Please draw the driven half of a drone's right elevator. Positions are mm outboard, aft and up from the aircraft's datum.

- Hinge: a 2 mm rod on a line from (146, 391.5, 384.7) to (642, 156, 381.1), 3.6 under the top skin. Wing lugs, 5 wide, hold it at 90 and 220 along the line.
- Ends: the wing's bay starts at 146 out. At 450 out an undriven outer half is bonded on. It is a hollow shell with 0.85 walls and has to be turned by this one.
- Section: it continues the wing's, 14 thick at the hinge inboard and 12.7 at the joint, with the trailing edge 1 thick, at 445 aft inboard and 294 at the joint.
- Drive: a 2 mm wire pushrod below the wing, 190 along the hinge, hooks in 18 from the hinge axis. The servo gives 0.35 N m rated and 1.05 stalled, on an 18 arm.

Travel is 25° each way, at 23 m/s. Quantity: 40 a year.

This half takes the servo's push and passes torque to the outer half. It is printed in PA12, span upright, with a 0.85 mm skin and the horn in one piece with it.

The horn is 2.5 mm thick, with a 2.25 mm hole for the wire, and its neck is 8 mm wide. At rated torque the rod pushes with 19 N. In a neck 3.5 mm wide, that would be 19 × 5.8 / 5.1 = 22 MPa in mid-travel. With the elevator full up the push is 21.5 N and its lever 8 mm: 21.5 × 8 / 5.1 = 34 MPa. A stalled servo would triple it to about 100 MPa, twice the 48 MPa or so that printed PA12 holds, so the horn would break before the servo does. I limit the servo's travel to 25° each way, but that is no cure: a jammed elevator stalls the servo at any angle. Hence the 8 mm, with the extra width on the aft side, away from the wing. Stalled at full up, the neck sees 64 × 7.3 / 26.7 = 18 MPa.

A horn that stopped at the skin would be weaker still at its root. It would stand on 0.85 mm of nylon, 1 mm behind the nose wall. At rated torque the rod would bend it there with 19 × 8 = 152 N mm. Even if 10 mm of skin ahead and 10 mm behind shared that, each would see 76 / (10 × 0.85² / 6) = 63 MPa, and the skin would tear. So the horn runs on inside the cell as a rib 2.5 mm thick, from the bottom skin to the top and from the nose wall to 20 mm behind the hinge. It passes a stalled servo's 1050 N mm to the two skins, some 9 mm apart, as 1050 / 9 = 117 N in each. Along 15 mm of rib that is 117 / (15 × 0.85) = 9 MPa in shear. Aft of the rib the cell stays open for the powder.

At the joint a rib closes the cell, and a solid plug runs 12 mm on into the outer half with 0.15 mm a side for glue.

The nose slopes back at 28° underneath to clear 25° of travel. Pockets clear the two lugs by 0.3 mm a side. Between them the rod's hole is open in front, to let the powder out.

CAD program (CadQuery, mm):

```python
"""Starboard inner elevator: built to port with x outboard, then mirrored, so that outboard is -x in the result."""

import math
import cadquery as cq

BOND = 0.1
SKIN, EDGE = 0.85, 1  # skin, and trailing edge
UPPER = [(41, 377, 333, 497, 21, 6), (685, 375, 46, 178, 17.5, 4.5)]  # x, z, lead, trail, thick, camber
UPPER_JOINT = 450
START, END = (146, 391.5), (642, 156)
GAP, SERVO, LEAN = 2.1, 190, 6
LUGS = (90, 220, 420)
HINGE_HOLE = 2.3
HINGE_DEPTH = 3.6
NOSE_R = 2.2
LUG_W = 5
LUG_D = 4.4
ROD_D = 2
HORN_L = 18
HORN_X = 1.5
HORN_T = 2.5
HORN_RIB = 20  # the horn runs on inside the flap as a rib, so far behind the hinge
FLAP_PLUG = 12  # long flaps are bonded from two halves


def foil_height(thick, camber, s, side):
    """Height over the chord at the fraction s of it: side 1 on top, 0 on the camber line, -1 below."""
    naca = 5 * (0.2969 * math.sqrt(s) - 0.126 * s - 0.3516 * s ** 2 + 0.2843 * s ** 3 - 0.1036 * s ** 4)
    half = thick * naca + EDGE / 2 * s ** 2
    return camber * 3.94 * s * (1 - s) * (1.25 - s / 2) + side * half


def station(x):
    """The section of the wing's straight part at x."""
    t = (x - UPPER[0][0]) / (UPPER[1][0] - UPPER[0][0])
    return [a + (b - a) * t for a, b in zip(*UPPER)]


def foil_section(x, wall=0):
    """An aerofoil with a blunt tail, or the room inside its wall."""
    _, z, lead, trail, thick, camber = station(x)
    reach = math.pi * 0.8

    def point(u):
        share = (1 - math.cos(u * reach)) / (1 - math.cos(reach))
        return cq.Vector(lead + share * (trail - lead), foil_height(thick, camber, share, math.copysign(1, u)))

    tail = 1
    while wall and point(tail).y - point(-tail).y < 2 * wall + 1.6:
        tail -= 0.0005
    points = []
    for u in (tail * k / 14 for k in range(-14, 15)):
        p = point(u)
        if wall:
            way = (point(u + 1e-4) - point(u - 1e-4)).normalized()
            p = p + cq.Vector(way.y, -way.x) * wall
        points.append(cq.Vector(x, p.x, z + p.y))
    return cq.Wire.assembleEdges([
        cq.Edge.makeSpline(points, parameters=list(range(29))),
        cq.Edge.makeLine(points[-1], points[0]),
    ])


def panel(x0, x1, wall=0):
    return cq.Workplane(obj=cq.Solid.makeLoft([foil_section(x, wall) for x in (x0, x1)], True))


def hinge_point(x, y):
    _, z, lead, trail, thick, camber = station(x)
    return cq.Vector(x, y, z + foil_height(thick, camber, (y - lead) / (trail - lead), 1) - HINGE_DEPTH)


def across(place, start, end, *outline):
    """A prism along the hinge, from (aft, up) corners."""
    return cq.Workplane(place).workplane(offset=start).polyline(outline).close().extrude(end - start)


def rod(place, start, end, up, d):
    """A round bar along the hinge, at a height over it."""
    return cq.Workplane(place).workplane(offset=start).moveTo(0, up).circle(d / 2).extrude(end - start)


# local x aft, y toward the smooth side, and the normal along the hinge from its inner end
inner, outer = hinge_point(*START), hinge_point(*END)
along = outer - inner
length = along.Length
hinge = cq.Plane(origin=inner, xDir=cq.Vector(0, 0, 1).cross(along), normal=along)

# on the hinge at the servo's face; the servo's axis lies 38 ahead
link = cq.Workplane(hinge).transformed(rotate=(0, 0, LEAN), offset=(0, 0, SERVO)).plane


def flap_cell(x0, x1, inset=0):
    """The room in a flap, behind its nose and round the horn's rib."""
    return (
        panel(x0, x1, SKIN + inset)
        .intersect(across(hinge, -60, 700, (3.8 + inset, 12), (3.8 + inset, -7), (9.5 + inset, -18), (90, -18), (90, 12)))
        .cut(across(link, HORN_X, HORN_X + HORN_T, (0, 12), (HORN_RIB, 12), (HORN_RIB, -18), (0, -18)))  # the powder passes aft of the rib
    )


# A hollow flap with its horn: a bevelled nose with knuckles and lug pockets. The rod's hole is open between the knuckles, for the powder.
x0 = START[0] + GAP
half = (
    panel(x0, UPPER_JOINT)
    .intersect(across(hinge, -60, length + 60, (-NOSE_R, 12), (-NOSE_R, -1), (7, -18), (90, -18), (90, 12)))
    .union(rod(link, HORN_X, HORN_X + HORN_T, -HORN_L, 5.6))
    .union(across(link, HORN_X, HORN_X + HORN_T, (3, -4), (5, -11), (-1.5, -HORN_L + 2), (2, -HORN_L - 1.5), (8.1, -HORN_L - 1.5), (18.5, -8)))  # 8 wide at the neck
    .cut(flap_cell(x0 - 1, UPPER_JOINT - 2))
    .cut(rod(link, 0, 6, -HORN_L, ROD_D + 0.25))
    .cut(rod(hinge, -20, length + 20, 0, HINGE_HOLE))
)

aft, top = LUG_D / 2 + 0.4, LUG_D / 2 + 0.3
for x in LUGS:
    half = half.cut(across(hinge, x - LUG_W / 2 - 0.3, x + LUG_W / 2 + 0.3, (-4, -20), (aft, -20), (aft, top), (-4, top)))

knuckles = [0, *LUGS, length]
for a, b in zip(knuckles, knuckles[1:]):
    half = half.cut(across(hinge, a + 14, b - 14, (-4, -1), (0, -1), (0, 1), (-4, 1)))

# a rib at the joint, and a plug that enters the outer half
half = half.union(flap_cell(UPPER_JOINT, UPPER_JOINT + FLAP_PLUG, 1.5 * BOND))

result = half.mirror("YZ")
```
